- Two of these, one above the other, hold a drone's landing leg beside its arm.
- They bolt to the flat backs of two clamps, each 10 mm wide, with centres 39 mm apart. Call that plane y = 0, and midway between the clamps x = 0.
- An M3 bolt comes out of each clamp at x = ±19.5 and stands 6 mm proud.
- Leg: carbon tube, 14 mm outside and 12 mm inside, upright, with its axis at x = 0, y = 19.
- The leg must slide up and down until the feet are level, and then stay.
- Worst landing: the whole drone on one leg at 3 g, 318 N along the leg, so 159 N for each part.
- Salt spray and sand. 320 a year.

Levelling rules out a pin or a shoulder, so the leg is held by friction. The collar has a 14 mm bore with a 2 mm slit, and an M3 pinch screw across two ears at y = 31. At 1 kN of screw pull and a friction of 0.15, the two sides hold at least 2 x 0.15 x 1,000 = 300 N, against 159 N.

The foot is 49 mm wide and covers both clamps. It is 11 mm deep, tapped for 7.5 mm, so all 6 mm of each bolt engage, twice the thread's diameter, and the hole stays blind.

The outline is the same through its 9 mm thickness, so it is milled from flat 6061-T6 bar, with the cross holes drilled in a jig. Inside corners of 3.5 and 5 mm let a 6 mm cutter through. Anodising keeps off the salt.

The model, in CadQuery:

```python
"""Leg collar."""

import cadquery as cq

LEG_D = 14
LEG_OFFSET = 36
M3_CLEAR = 3.4
CLAMP_H = 17
CLAMP_PITCH = 39
SLIT = 2
LEG_CLAMP = (50, 10)  # width, thickness
COLLAR_H, COLLAR_R, COLLAR_FOOT, COLLAR_EAR, COLLAR_FILLET = 9, 11, 11, (11, 35), 3.5
COLLAR_LEG, COLLAR_PINCH = LEG_OFFSET - CLAMP_H, 31


def mirrored(half):
    """A closed outline from its +x half."""
    return [*half, *((-p[0], *p[1:]) for p in reversed(half))]


def collar_outline():
    """Its base lies on y = 0, against the backs of two clamps."""
    end, foot, ear = (CLAMP_PITCH + LEG_CLAMP[1]) / 2, (CLAMP_PITCH - LEG_CLAMP[1]) / 2, COLLAR_EAR[0] / 2
    half = [(end, 0, 1), (end, COLLAR_FOOT, 2), (foot, COLLAR_FOOT, 5), (COLLAR_R, COLLAR_LEG + 4, 9), (ear, COLLAR_LEG + 7.5, COLLAR_FILLET), (ear, COLLAR_EAR[1], 1.5)]
    return mirrored(half)


COLLAR_TAP, COLLAR_DRILL = 7.5, 9

corners = collar_outline()
collar = cq.Workplane("XY").polyline([c[:2] for c in corners]).close().extrude(COLLAR_H / 2, both=True)
for x, y, radius in corners:
    collar = collar.edges("|Z").edges(cq.selectors.NearestToPointSelector((x, y, 0))).fillet(radius)

collar = collar.cut(
    cq.Workplane("XY").center(0, COLLAR_LEG).circle(LEG_D / 2).extrude(COLLAR_H, both=True)
)
slit_length = COLLAR_EAR[1] + 1 - COLLAR_LEG
collar = collar.cut(
    cq.Workplane("XY")
    .center(0, COLLAR_LEG + slit_length / 2)
    .box(SLIT, slit_length, 2 * COLLAR_H)
)

clamp_screws = cq.Workplane("XZ").rarray(CLAMP_PITCH, 1, 2, 1)
collar = collar.cut(clamp_screws.circle(1.5).extrude(-COLLAR_TAP))
clamp_drills = cq.Workplane("XZ").rarray(CLAMP_PITCH, 1, 2, 1)
collar = collar.cut(clamp_drills.circle(1.25).extrude(-COLLAR_DRILL))

# pinch screw: clearance in one ear, M3 in the other
collar = collar.cut(cq.Workplane("YZ").center(COLLAR_PINCH, 0).circle(M3_CLEAR / 2).extrude(7))
collar = collar.cut(cq.Workplane("YZ").center(COLLAR_PINCH, 0).circle(3 / 2).extrude(-7))

result = collar
```
